- Backs the strap that ties the wearer's thigh to an exoskeleton's leg, so the strap keeps its shape and the leg follows the thigh.
- Datum: the thigh tube's axis, and the height of two M5 screws 39 mm apart in a clamp block. The block's flat face is 18 mm from the axis.
- Strap: 50 mm wide, centred 45 mm above the screws and sewn to this part. Its outer face is 20 mm from the axis, flat for 84 mm, then curves round the thigh at 51.5 mm radius.
- Padding: 110 mm high, centred 35 mm above the screws. No hard edge may pass its top or bottom.
- A cloth wrap is sewn to the outside.
- Load: the leg's swing, some 40 N; knocks and sweat.
- Made 40 times a year.

The gap between block and strap is 2 mm, so the shell is 2 mm sheet. Polypropylene can be stitched through, gives under a knock and does not mind sweat. At 40 a year it is cut flat and bent hot over a simple form, with no mould.

The middle stays flat against the clamp block. Each side then bends 40° at the strap's own 51.5 mm radius and ends in a short straight lip that stands slightly away from the strap. The shell is about 166 mm across: it steadies the outer side of the thigh and leaves the rest to the strap, which can still be drawn in.

It is 90 mm high, so the padding overlaps it by 10 mm above and below. The two 5.5 mm screw holes lie 10 mm from the lower edge, because the cuff sits higher than its clamp.

The model, in CadQuery:

```python
"""Cuff shell. Z runs up the thigh tube's axis, with its zero at the shell's mid-height, 35 mm above the two screws; Y points to the thigh."""

from math import cos, radians, sin, tan
import cadquery as cq


def polar(r, angle):
    return r * cos(radians(angle)), r * sin(radians(angle))


PINCH_X = 19.5
CLAMP_T = 36
CUFF_CLAMP_Z = -233
WEBBING = 1.5
CUFF_HALF = (92, 78)
CUFF_R = 50
CUFF_Z = -198
SHELL_T = 2
SHELL_WIDTH = 90
CUFF_SIDE = CLAMP_T / 2 + SHELL_T + WEBBING
SHELL_X, SHELL_WING = CUFF_HALF[0] - CUFF_R * (1 - tan(radians(20))), polar(27, 40)
BEND_X = CUFF_HALF[0] - CUFF_R


def on_bend(gap, angle):
    """The point at this angle round the bend, gap outside the cuff's line."""
    x, y = polar(CUFF_R + gap, angle - 90)
    return BEND_X + x, CUFF_SIDE + CUFF_R + y


def wing_tip(gap):
    """The end of the wing, gap outside the cuff's line."""
    x, y = polar(gap, 40 - 90)
    return SHELL_X + SHELL_WING[0] + x, CUFF_SIDE + SHELL_WING[1] + y


near, far = WEBBING, WEBBING + SHELL_T

shell = (
    cq.Workplane("XY")
    .workplane(offset=-SHELL_WIDTH / 2)
    .moveTo(0, CUFF_SIDE - near)
    .lineTo(*on_bend(near, 0))
    .threePointArc(on_bend(near, 20), on_bend(near, 40))
    .lineTo(*wing_tip(near))
    .lineTo(*wing_tip(far))
    .lineTo(*on_bend(far, 40))
    .threePointArc(on_bend(far, 20), on_bend(far, 0))
    .lineTo(0, CUFF_SIDE - far)
    .close()
    .extrude(SHELL_WIDTH)
    .mirror("YZ", union=True)
)

screw_holes = (
    cq.Workplane("XZ", origin=(0, 0, CUFF_CLAMP_Z - CUFF_Z))
    .pushPoints([(-PINCH_X, 0), (PINCH_X, 0)])
    .circle(5.5 / 2)
    .extrude(-CUFF_SIDE)
)

result = shell.cut(screw_holes)
```
